A speaker's volume roller turns an encoder and is pressed inward to change the source. One part must clamp the encoder to its steel plate, steady the shaft, and stop the roller at the end of its press. Distances are from the plate's front face.

- The encoder's M7 x 0.75 thread stands 4.5 mm out of the plate. Its 6 mm shaft runs on through.
- The roller has a recess 18 mm across round the shaft. At rest the recess floor is 13 mm from the plate.
- The press must end after 0.5 mm, and a careless push then brings 100 N.
- The roller turns freely round the part.
- It is tightened on the bench, before the plate goes into the speaker.
- 2,000 a year.

All three jobs fit in one long nut. It is turned from 14 mm hexagon brass bar, so the spanner flats come with the stock. Brass cuts and taps easily and runs well on a steel or aluminium shaft.

The length does the stopping: 13 - 0.5 = 12.5 mm. A hard push then passes through the nut into the plate and not into the encoder's switch. On an end face of about 140 mm², 100 N is only 0.7 MPa.

The M7 x 0.75 thread is 6 mm deep. The encoder fills 4.5 mm of it, so the nut seats on the plate before the thread runs out. The other 6.5 mm is bored to 6.2 mm, which steadies the shaft with 0.1 mm of play all round.

The hexagon is 16.2 mm over its corners, so the roller's recess clears it by 0.9 mm.

The model, in OpenSCAD:

```openscad
// Roller bush. A long nut: it clamps the encoder on its mount, backs up the shaft, and is the roller's stop. The threaded end is at z = 0.

$fn = 96;

WIDTH = 410;
WALL = 12;
THICK = 18;
ROLLER_L = 45;
PRESS = 0.5;  // stroke of the source switch; the roller stands this far proud
ROLLER_X = -WIDTH / 2 - PRESS;
SEAT_L = 12;
MOUNT_X = -WIDTH / 2 + WALL + 2 * THICK;  // face of the wall that the encoder's plate is screwed to
MOUNT_T = 2.5;
BUSH_FLATS = 14;
BUSH_BORE = 6.2;
BUSH_THREAD_L = 6;
BUSH_L = MOUNT_X - MOUNT_T - (ROLLER_X + ROLLER_L - SEAT_L + PRESS);

eps = 0.01;

module bush() {
    difference() {
        translate([0, 0, -BUSH_L])
            cylinder(d = BUSH_FLATS / cos(30), h = BUSH_L, $fn = 6);
        translate([0, 0, -BUSH_L - eps])
            cylinder(d = BUSH_BORE, h = BUSH_L + 2 * eps);
        translate([0, 0, -BUSH_THREAD_L])
            cylinder(d = 7, h = BUSH_THREAD_L + eps);  // M7 x 0.75
    }
}

bush();
```
